- Outer cover of a toy robot's side pod, left and right. It should look like the running gear of a tracked vehicle, and it holds a light band in place.
- Datum: the outward face of the pod's inner plate, at the pod's middle, on the floor. Widths run outward.
- Screws: 2 x 8 mm, from inside through 1.5 of inner plate, at 21.6 to each side and 31 high, and in the middle at 9.6 high.
- Band: its outer edge is at 21.2. There its outside wraps circles of radius 7.5, centred 37.3 to each side and 10.7 high, and of radius 14.8, 9 to each side and 28.4 high.
- The drive's case reaches 22.3. The packing tray's wall is at 32.6.
- It must clear the floor.
- Load: 67 N outward. 200,000 a year.

One moulding can serve both sides if it is the same toward front and back, as the screws and the band are. So all its decoration is symmetrical, and one ABS part does for left and right.

The plate follows the band's outline, 1.2 outside it, and clears the floor by 2. Its rim runs 1.1 over the band's edge and traps it. The wall is 1.6 thick and starts at 22.9, so the drive's case has 0.6 of room.

Three posts, 4 across at the tip, reach 22.9 inward to the inner plate. Each screw bites 6.5 into its post. Pulled midway between the screws, 67 N shares out to about 22 N apiece. Pulled at its lower edge, 2 high, the plate pries on its upper posts, and the middle screw takes 67 x (31 - 2) / (31 - 9.6) = 91 N. About 4.5 of its thread is full, so that shears π x 2 x 4.5 = 28 mm² of ABS at 3.2 MPa, and the thread holds.

The outer face has a sunk field with seven teeth left standing, two hubs, a chevron and a shield that stands 0.7 proud. The field is 0.6 deep and leaves only 1.0 of wall. That is thin, but the raised shapes stiffen it. The middle post stands behind this field, though, and a pull at the lower edge bends the wall there with 67 x (9.6 - 2) = 509 N mm. Even if 40 of its width shared that, 1.0 of wall would bear 6 x 509 / 40 = 76 MPa, and ABS yields at about 40. So the plate as drawn misses its load at that edge. It needs a rib inside, 1.2 thick and 6 deep, from the rim through the post and on up to 17 high, 0.3 clear of the band. Together with 10 of the wall's width the rib has a section modulus of 14.6 mm³, and bears 509 / 14.6 = 35 MPa. That is close to yield, so pull a first moulding with the rib at that edge with 67 N.

The part in CadQuery (millimetres):

```python
"""Outer plate, as on the left side. x runs outward from the robot's middle, so the brief's datum lies at x = 34.9; y is from the pod's middle and z from the floor."""

import cadquery as cq
from math import acos, atan2, copysign, cos, degrees, hypot, pi, radians, sin, tan

DRAFT = 1.0
BOSS_DRAFT = 0.6
PILOT_D = 1.6
BOSS_D = 4.0
POD_CIRCLES = [(-37.3, 10.7, 8.7), (37.3, 10.7, 8.7), (9, 28.4, 16), (-9, 28.4, 16)]
POD_OUT_X = 59.4
BAND_X = (34.9, 56.1)
BAND_SHOWN_X = (36.0, 55.0)
PLATE_T = 1.5
BAND_INSET = 1.0
BAND_T = 1.3
POD_SCREWS = [(-21.6, 31), (21.6, 31), (0, 9.6)]
HUB_Y, HUB_Z, HUB_D = 36.0, 11.2, 10.5
SIDES = (1, -1)


def polar(r, angle, at=(0, 0)):
    return at[0] + r * cos(radians(angle)), at[1] + r * sin(radians(angle))


def both(half):
    """A symmetric outline from the corners of one half."""
    return [*half, *((-c[0], *c[1:]) for c in reversed(half))]


def handed(corners, side):
    return [(side * c[0], *c[1:]) for c in corners]


def band_corners(circles):
    """The corners of a band drawn tight round circles, which are listed anticlockwise."""
    normals = [atan2(b[1] - a[1], b[0] - a[0]) - acos((a[2] - b[2]) / hypot(b[0] - a[0], b[1] - a[1])) for a, b in zip(circles, circles[1:] + circles[:1])]
    turns = [(normals[k] - normals[k - 1]) % (2 * pi) for k in range(len(circles))]
    return [(*polar(c[2] / cos(t / 2), degrees(n - t / 2), c), c[2]) for c, n, t in zip(circles, normals, turns)]


def outline(corners, x, grow=0.0):
    """A closed wire at x through corners (y, z, radius), set out by grow."""
    points = [cq.Vector(c[0], c[1]) for c in corners]
    way = copysign(1, sum(a.cross(b).z for a, b in zip(points, points[1:] + points[:1])))
    wire = cq.Workplane("YZ", origin=(x, 0, 0))
    for k, (point, corner) in enumerate(zip(points, corners)):
        before = (point - points[k - 1]).normalized()
        after = (points[(k + 1) % len(points)] - point).normalized()
        turn = atan2(before.cross(after).z, before.dot(after))
        point = point + (before + after).normalized().cross(cq.Vector(0, 0, way)) * (grow / cos(turn / 2))
        r = max(corner[2] + grow * way * copysign(1, turn), 0.1) if len(corner) > 2 and corner[2] else 0
        reach = r * tan(abs(turn) / 2)
        start, end = point - before * reach, point + after * reach
        wire = wire.lineTo(start.x, start.y) if k else wire.moveTo(start.x, start.y)
        if reach > 1e-6:
            middle = point + (after - before).normalized() * (r / cos(turn / 2) - r)
            wire = wire.threePointArc((middle.x, middle.y), (end.x, end.y))
    return wire.close()


def block(corners, a, b, draft=0.0, grow=0.0):
    """An outline extruded from a to b; it widens toward b by the draft."""
    if not draft:
        return outline(corners, a, grow).extrude(b - a)
    ends = [outline(corners, a, grow).val(), outline(corners, b, grow + abs(b - a) * tan(radians(draft))).val()]
    return cq.Workplane(obj=cq.Solid.makeLoft(ends, True))


def spun(at, corners):
    """A profile of (radius, height) revolved about an axis along x."""
    return (
        cq.Workplane("XZ", origin=(0, at[0], at[1]))
        .polyline([(x, r) for r, x in corners])
        .close()
        .revolve(360, (0, 0, 0), (1, 0, 0))
    )


def boss(at, d, a, b, draft):
    """A round boss, d across at a; it widens toward b by the draft."""
    return spun(at, [(0, a), (d / 2, a), (d / 2 + abs(b - a) * tan(radians(draft)), b), (0, b)])


def pilot(at, a, b, d=PILOT_D):
    """The pilot hole of a thread-forming screw, with its lead-in at a."""
    way = copysign(1, b - a)
    return spun(at, [(0, a), (d / 2 + 0.3, a), (d / 2, a + way * 0.4), (d / 2 - 0.012 * abs(b - a), b), (0, b)])


POD = band_corners(POD_CIRCLES)
face, inside = POD_OUT_X, POD_OUT_X - PLATE_T - 0.1

# a mock running gear: a toothed track under a pointed armour plate
recess = block(both([(HUB_Y + 1, 5.4, 2), (HUB_Y + 1.5, 17.5, 2), (25.5, 29.5, 1), (4, 13.5, 1)]), face - 0.6, face + 1)
tooth = block(both([(1.9, 0), (1.1, 3.4, 0.6)]), face - 1, face + 2)
for k in range(-3, 4):
    recess = recess.cut(tooth.translate((0, k * 7.4, 4.8)))

plate = (
    block(POD, BAND_SHOWN_X[1], face, -DRAFT)
    .faces(">X").edges().fillet(1.2)
    .cut(block(POD, inside, BAND_X[1], 3, -BAND_INSET - BAND_T))
    .cut(block(POD, BAND_X[1], BAND_X[1] - 2, grow=-0.12 - BAND_INSET))
    .cut(recess)
)
for s in SIDES:
    plate = plate.union(spun((s * HUB_Y, HUB_Z), [(0, face - 0.8), (HUB_D / 2, face - 0.8), (HUB_D / 2 - 0.3, face + 0.4), (3.9, face + 0.4), (3.6, face - 0.3), (2.4, face - 0.3), (2.1, face + 0.4), (0, face + 0.4)]))
    plate = plate.union(block(handed([(6.5, 25.3, 0.4), (8.3, 23.6, 0.4), (19.6, 33.6, 0.4), (17.8, 35.4, 0.4)], s), face - 0.3, face + 0.6, -12))  # slashes
    plate = plate.union(block(handed([(17.6, 24.6), (20, 26.2), (33, 23), (33.8, 21.8)], s), face - 0.8, face - 0.2, -12))  # struts under the chevron
plate = plate.union(block([(0, 12.2, 1), (24.6, 29.6, 0.5), (22.8, 31.7, 0.5), (0, 15.9, 1), (-22.8, 31.7, 0.5), (-24.6, 29.6, 0.5)], face - 0.8, face + 0.6, -12))  # chevron
plate = plate.union(block(both([(5, 27.8, 0.8), (9, 41.2, 0.8)]), face - 0.3, face + 0.7, -12))  # shield, with two louvres
for w, z in ((3.4, 30.4), (5, 35.6)):
    plate = plate.cut(block(both([(w, z), (w + 0.8, z + 3.2)]), face, face + 1, 12))
for at in POD_SCREWS:
    plate = plate.union(boss(at, BOSS_D, BAND_X[0], inside + 0.3, BOSS_DRAFT))
for at in POD_SCREWS:
    plate = plate.cut(pilot(at, BAND_X[0], BAND_X[0] + 8))

result = plate
```
